A mains plug has to hold its cable by the 11 mm jacket against a pull of 150 N, and your part does the gripping. Let the plug body's end face be z = 0, cable toward -z. That face is a ring, 30.8 mm inside and 37 outside. In the 4 mm deep recess within it lies a rubber seal, 22 mm across and 5 thick, which your part must press flush. A nut screws over the body; its thread leaves 35 mm clear. Screwed home, its shoulder stands at z = -2.5, with a 27.6 mm bore behind, and its cone narrows from 17.2 mm at z = -10 to 13 at z = -17. We make 20,000 plugs a year, for use from -25 to +50 °C. Service staff must be able to release the cable with hand tools and thread in a new one.

Tightening one nut should both seal and grip, so the part combines a flange with six fingers. The flange, 34 mm across and 2.5 thick, is clamped between the nut's shoulder and the body's face, where it rests on a rim 1.6 mm wide. It presses the seal from 5 to 4 mm.

The fingers are parted by slits 12 mm long. Their tips taper from 15.4 to 13.9 mm, which matches the cone at z = -13 to -15.5. The jacket spreads them, and the cone forces them back until their teeth stand at 9.8 mm. They then bite (11 - 9.8) / 2 = 0.6 mm. The cone backs the teeth directly, so the pull passes into the nut. The hold at 150 N is to be tested.

Each tooth slopes toward the incoming cable and is square on the plug's side, so the jacket slides in but catches coming out. Injection-moulded PA6 is springy enough for the fingers.

The model, in build123d:

```python
"""Collet. Its flange squeezes the seal by a fifth. The jacket spreads its fingers; the nut's cone forces them back, and their teeth into the jacket."""

from build123d import *

DRAFT = 1
CABLE_D = 11
PLUG_END = -69.5
NUT_L = 22
NUT_SHOULDER = 7.5
NUT_MOUTH = 13
CONE_TAPER = 0.6
COLLET_D = 34
COLLET_T = 2.5
COLLET_L = 15.5
COLLET_BORE = 12.5
COLLET_GRIP = 9.8
TOOTH_L = 2.5
NUT_Z = PLUG_END - COLLET_T + NUT_SHOULDER  # screwed home: its shoulder clamps the collet's flange on the body's end
ADD = Mode.ADD
CUT = Mode.SUBTRACT


def turned(*points, mode=ADD):
    """Revolves a profile of (diameter, z) about z."""
    revolve(Face(Wire.make_polygon([(d / 2, 0, z) for d, z in points])), Axis.Z, mode=mode)


def cone(z):
    """Diameter of the gland nut's cone at height z. Like PLUG_END and NUT_Z, z counts from the plug's origin, 69.5 mm above the body's end face; the collet is drawn from that face."""
    return NUT_MOUTH + CONE_TAPER * (z - NUT_Z + NUT_L)


tooth = TOOTH_L - COLLET_L
with BuildPart() as collet:
    turned((COLLET_BORE, 0), (COLLET_D, 0), (COLLET_D - 0.2, -COLLET_T), (16, -COLLET_T), (cone(PLUG_END + tooth), tooth), (cone(PLUG_END - COLLET_L), -COLLET_L),
           (CABLE_D + 0.4, -COLLET_L), (COLLET_GRIP, tooth - 0.5), (COLLET_GRIP, tooth), (COLLET_BORE - 0.5, tooth))
    with BuildSketch(Plane.XY.offset(-COLLET_L)):
        with PolarLocations(7, 6):
            Rectangle(6, 1.6)
    extrude(amount=COLLET_L - COLLET_T - 1, taper=DRAFT, mode=CUT)

result = collet.part
```
